A robot's gripper keeps its fingers parallel by two links a side. One is driven; this is the other, which only steers.

- Pivot at each end: a 6 mm shoulder screw through a fork, 18 mm between cheeks, one in the palm and one in the finger.
- Pivots 66 mm apart, exactly as on the driven link, or the finger tilts.
- It swings 80°. With the gripper closed, the driven link's flank comes within 6.5 mm of this link's centre line.
- Force along the link up to 5 kN, when the gripper stalls on a wide object held at the fingertips.
- Sand and water get in; no grease points.
- Two per robot, 60 a year.

Only a force along its length acts on this link, so a straight bar with two holes is enough. What matters is the 66 mm between them, so both are reamed at 6 mm after the outline is milled.

Its width is set by the driven link. Half of 11 mm is 5.5, which leaves 1 mm when the gripper is closed. The thickness can then fill the forks: 17.6 mm, with 0.2 mm free on each side, which also keeps the finger from wobbling.

Beside a hole (11 − 6) × 17.6 = 88 mm² remain, so 5 kN gives 57 MPa. The screw bears on 6 × 17.6 mm with 47 MPa. Aluminium 7075 carries both without a bush. The ends are round about the pivots, so they clear the forks through the whole swing.

CAD program (FreeCAD, mm):

```python
"""Idle link."""

import FreeCAD as App
import Part
from FreeCAD import Vector

LINK_HALF = 8.8
LINK_LENGTH = 66
PIVOT_D = 6


def slot(z0, z1, width):
    r = width / 2
    y = -LINK_HALF
    back = Part.Arc(Vector(-r, y, z0), Vector(0, y, z0 - r), Vector(r, y, z0))
    front = Part.Arc(Vector(r, y, z1), Vector(0, y, z1 + r), Vector(-r, y, z1))
    sides = [
        Part.LineSegment(Vector(r, y, z0), Vector(r, y, z1)),
        Part.LineSegment(Vector(-r, y, z1), Vector(-r, y, z0)),
    ]
    return Part.Face(Part.Wire([
        back.toShape(), sides[0].toShape(), front.toShape(), sides[1].toShape(),
    ]))


def bore(diameter, z):
    return Part.makeCylinder(
        diameter / 2, 2 * LINK_HALF + 2, Vector(0, -LINK_HALF - 1, z), Vector(0, 1, 0)
    )


part = slot(0, LINK_LENGTH, 11).extrude(Vector(0, 2 * LINK_HALF, 0))
part = part.cut(bore(PIVOT_D, 0)).cut(bore(PIVOT_D, LINK_LENGTH))

result = part
Part.show(result)
```
